A toy quadcopter stands on four of these, and each also covers a motor. Datum: where the arm's axis meets the rotor's; x outward, z up.

- Arm: 4 mm square tube along x, running inward.
- Gear housing: mounting face at x = -21, with pilots for 1.7 mm screws at y = ±10.4, z = -10.6. Its motor pocket is 14 mm wide, back to x = -27.2 and up to z = 10. Its socket for the arm, 6.6 mm square, runs back to x = -45.
- Motor: axis at x = -19.2, top at z = 20, with a 4 mm boss up to z = 20.8 and tags at x = -22.2, y = ±3 up to z = 22; it must not work upward.
- Propeller: turns above the cover; its blades come down to z = 27.6, 22 mm from the rotor's axis.
- A plug, 3.4 x 5 mm, stands at x = -29.6 up to z = 14 and must be covered.
- Floor: z = -82, foot at about x = 3. Landing load 15 N upward; it should cushion.
- It must come off over the arm's inner end past two 1.1 mm leads with a 7.4 x 5.3 mm plug on them.
- Outdoors, damp grass.
- 200,000 a year.

Cushioning asks for a material that bends and recovers, so I use unfilled PA6 and make leg and cover in one moulding.

The leg is a loop 24 mm wide, leaning outward by 21 degrees to put the foot under the rotor. Its two bars are about 2.7 mm wide and taper from 6.5 to about 4 mm deep. At the root 15 N x 27.6 mm on 38 mm³ gives 11 MPa, well under the yield of moist nylon. The loop also lets the leads' plug through.

The cover has 0.8 mm walls and encloses the plug and the motor's inboard side. A rib under its roof stops 0.1 mm above the can. Its narrow end fits round the arm at x = -54, so arm and screws share the leg's twist over 33 mm. A 2.4 mm slot in the floor frees the leads. All of it draws along the arm, so the mould needs no slide.

The part in CadQuery (millimetres):

```python
"""Motor cover."""

import math
import cadquery as cq

ARM_LEVEL = 82  # the arms' axes above the floor
DRAFT = 1
RIB_DRAFT = 0.6
SHUT_OFF = 4  # the lean of edges at which a mould's halves shut on each other
LEAD_IN = 0.3
DECK_TOP = -8
POD_SPLIT = -21
EAR_HALF_WIDTH = 13
EAR_SCREW_Y = 10.4
EAR_SCREW_Z = -10.6
MOTOR_FACE = -5
COVER = [  # x, half width, bottom, top; how many walls further outboard the inside turns
    (POD_SPLIT, 8.1, -7, 24.6, 0), (-28.5, 7.8, -6.8, 24.3, 0.6), (-36, 6.7, -6.6, 10, 0.7), (-43, 5.9, -6.3, 8.5, 0.2), (-54, 3.5, -3.5, 3.5, 1)]
COVER_WALL, COVER_ROUND, COVER_NOTCH = 0.8, 2.6, -27.5
COVER_SLOT = 2.4  # in its floor: the leads slip out here, and their plug passes the leg's loop
KEEPER_WALL, KEEPER_PLAY = 1, 0.1  # a rib under its roof that keeps the motor down
LEG_WIDTH, LEG_BAR, LEG_DEPTH, LEG_LEAN, LEG_TAPER, LEG_ROOT = 24, 2.8, 7.3, 21, 1.8, -13.4
FOOT_ROUND = 6
ARM_SIDE = 4
ARM_PLAY = 0.15
MODULE = 0.4
PINION_TEETH = 12
GEAR_TEETH = 84
MOTOR_X = -MODULE * (PINION_TEETH + GEAR_TEETH) / 2
MOTOR_ROUND = 12
MOTOR_LENGTH = 25
MOTOR_BOSS = 4


def slope(degrees):
    return math.tan(math.radians(degrees))


def drafted_block(x, length, width, bottom, top, draft):
    """A block along x from a rectangle at x, narrowing by the draft on all four sides."""
    inset = abs(length) * slope(draft)
    return (
        cq.Workplane("YZ", origin=(x, 0, (bottom + top) / 2))
        .rect(width, top - bottom)
        .workplane(offset=length)
        .rect(width - 2 * inset, top - bottom - 2 * inset)
        .loft(ruled=True)
    )


def cover_body(wall):
    """The motor cover's outside, or with a wall the room in it."""
    sections = [
        cq.Sketch()
        .rect(2 * (half - wall), top - bottom - 2 * wall)
        .vertices()
        .fillet(COVER_ROUND - wall)
        .reset()
        .moved(cq.Location((0, (bottom + top) / 2, x + ahead * wall)))
        for x, half, bottom, top, ahead in COVER
    ]
    return cq.Workplane("YZ").placeSketch(*sections).loft(ruled=True)


def leg_face(back, lean, inset):
    """The loop on the leg's outboard or inboard face."""
    plane = cq.Plane((POD_SPLIT - back, 0, LEG_ROOT), (0, -1, 0), (1, 0, slope(lean)))
    length = (ARM_LEVEL + LEG_ROOT) / math.cos(math.radians(lean))
    (w, top, r), (w2, top2, r2) = [
        (LEG_WIDTH / 2 - step, length - step, FOOT_ROUND - step) for step in (inset, LEG_BAR - inset)
    ]
    return (
        cq.Workplane(plane)
        .moveTo(w, -0.5)
        .lineTo(w, top - r)
        .tangentArcPoint((w - r, top), relative=False)
        .lineTo(r - w, top)
        .tangentArcPoint((-w, top - r), relative=False)
        .lineTo(-w, -0.5)
        .lineTo(-w2, -0.5)
        .lineTo(-w2, top2 - r2)
        .tangentArcPoint((r2 - w2, top2), relative=False)
        .lineTo(w2 - r2, top2)
        .tangentArcPoint((w2, top2 - r2), relative=False)
        .lineTo(w2, -0.5)
        .close()
        .val()
    )


def cover_room():
    """The room in the cover, less the rib that keeps the motor down, and the notch in its floor for the motor's pocket."""
    bottom, keeper = COVER[0][2], MOTOR_FACE + MOTOR_LENGTH + KEEPER_PLAY
    notch = drafted_block(
        POD_SPLIT, COVER_NOTCH - POD_SPLIT, 2 * (COVER[0][1] - COVER_WALL),
        bottom - 0.5, bottom + COVER_ROUND + 1.5, SHUT_OFF)
    rib = drafted_block(
        MOTOR_X - MOTOR_BOSS / 2 - LEAD_IN, -MOTOR_ROUND, KEEPER_WALL, keeper, COVER[0][3], -RIB_DRAFT)
    return cover_body(COVER_WALL).union(notch).cut(rib)


def make_motor_cover():
    inside = COVER[0][1] - COVER_WALL
    split = cq.Workplane("YZ", origin=(POD_SPLIT, 0, 0))
    ears = (
        split.polyline([
            (inside, LEG_ROOT), (EAR_HALF_WIDTH - 0.5, LEG_ROOT), (EAR_HALF_WIDTH - 0.5, DECK_TOP), (inside, -2.5)])
        .close()
        .extrude(-LEG_DEPTH, taper=DRAFT)
        .mirror("XZ", union=True)
    )
    leg = cq.Solid.makeLoft([
        leg_face(0, LEG_LEAN, 0),
        leg_face(LEG_DEPTH - 0.3, LEG_LEAN + LEG_TAPER, LEG_DEPTH * slope(DRAFT))])
    arm = (
        cq.Workplane("YZ", origin=(POD_SPLIT, 0, 0))
        .rect(ARM_SIDE + ARM_PLAY, ARM_SIDE + ARM_PLAY)
        .extrude(COVER[-1][0] - POD_SPLIT)
    )
    slot = drafted_block(COVER[-1][0], POD_SPLIT - COVER[-1][0], COVER_SLOT, LEG_ROOT, 0, -RIB_DRAFT)
    screws = (
        cq.Workplane("YZ", origin=(POD_SPLIT, 0, 0))
        .pushPoints([(EAR_SCREW_Y, EAR_SCREW_Z), (-EAR_SCREW_Y, EAR_SCREW_Z)])
        .circle(0.95)
        .extrude(-LEG_DEPTH)
    )
    return (
        cover_body(0)
        .union(ears)
        .union(cq.Workplane(obj=leg))
        .cut(cover_room())
        .cut(arm)
        .cut(slot)
        .cut(screws)
    )


result = make_motor_cover()
```
